- Purpose: stiffen one upright side of a cabinet door, so that a single lock presses the seal all round.
- Datum: the door's bottom edge and its inner face.
- Door: steel sheet 394 wide, 477 high, 1.5 thick. Two hinges on one side, one lock near the top of the other.
- Wall opening behind it: 360 wide, from 27 to 457 mm up.
- Lock: centre 407 mm up; its nut needs 14 mm round it.
- Two cross rails, 25 mm square, butt against the stile near its ends.
- Electrical units start 30 mm behind the door's inner face.
- Duty: hold the foam squeezed from 6.35 to 4.3 mm.
- Dry side of the seal.
- 600 pieces a year.

Stiffness is what counts here, in under 30 mm of depth. A 25 x 25 x 1.5 mm S235 box tube has a second moment of (25⁴ − 22⁴) / 12 = 13,000 mm⁴, or 12,200 mm⁴ with its rounded corners. The whole 394 mm width of door sheet has 394 × 1.52³ / 12 = 115 mm⁴. A folded lip on the sheet would be cheaper, but an open lip twists under a lock at one corner, where a closed tube resists.

The tube is sawn square to 350 mm and needs no other work. That length fits the opening and ends below the lock's nut. The flat faces match the 25 mm rails, so the frame welds up with plain butt joints. The ends stay open, so no air is shut in when it is welded.

The part in build123d (millimetres):

```python
"""Door stile. Stiles and rails make the door stiff enough for one lock to press the gasket all round.

z = 0 is the stile's lower end, 37 above the door's bottom edge; its axis lies 12.5 behind the door's inner face.
DOOR_FRAME_V is measured from a line 88 below the door's bottom edge.
"""

from build123d import *

TUBE_WALL = 2
HANDLE = 25
HANDLE_WALL = 1.5
DOOR_FRAME_V = (125, 475)


def box_section(w, h, wall=TUBE_WALL):
    with BuildSketch() as sketch:
        RectangleRounded(w, h, 2 * wall)
        RectangleRounded(w - 2 * wall, h - 2 * wall, wall, mode=Mode.SUBTRACT)
    return sketch.sketch


with BuildPart() as tube:  # the jig gives the frame 1 of twist, so that the corner under the lock meets first
    extrude(box_section(HANDLE, HANDLE, HANDLE_WALL), amount=DOOR_FRAME_V[1] - DOOR_FRAME_V[0])

result = tube.part
```
